- A plain bearing for the lower end of a model-car servo's output gear.
- It stands still on a moulded nylon spigot: Ø5.08 over eight lands that can give, 2.25 mm high, above a Ø6 shoulder.
- The gear turns round it. The gear's recess is Ø8.07 in glass-filled nylon, with its mouth 0.3 mm above the shoulder and its ceiling 2.75 mm above it.
- The gear needs 0.25 mm of end float.
- Load: up to 90 N sideways at a stall.
- Motion: back and forth over 194° at most, up to 375° a second.
- No oiling after assembly.
- 50,000 a year.

Slow, reversing motion under 90 N, with no later oiling, suits sintered bronze: its pores hold the oil. At 50,000 a year the ring is pressed round a core rod, sintered and then sized in a die, as grinding would close the pores of the running face.

The bore is 5 mm, so the spigot's lands grip it by 0.08 mm on the diameter and leave it no play. The outside is 8 mm, which leaves 0.07 mm of play in the recess. A height of 2.5 mm leaves the 0.25 mm of float under the ceiling. Even if only 1.75 mm of that height bears, the pressure is 90 / (8 x 1.75) = 6.4 MPa.

All four edges have 0.15 mm bevels that end in a flat just as wide. Without the flat, the punches would need feather edges, which chip. Both ends are alike, so the bush can't be fitted upside down.

The part in CadQuery (millimetres):

```python
"""Lower bush."""

import cadquery as cq

BUSH_BORE = 5
BUSH_D = 8
BUSH_H = 2.5
BUSH_BEVEL = 0.15

land = bevel = BUSH_BEVEL  # the chamfers end in a flat, so that the punches have no feather edge
inner, outer = BUSH_BORE / 2, BUSH_D / 2
lower = [(inner, bevel), (inner + land, bevel), (inner + land + bevel, 0), (outer - land - bevel, 0), (outer - land, bevel), (outer, bevel)]
bush = (
    cq.Workplane("XZ")
    .polyline(lower + [(r, BUSH_H - z) for r, z in lower[::-1]])
    .close()
    .revolve(360, (0, 0), (0, 1))
)

result = bush
```
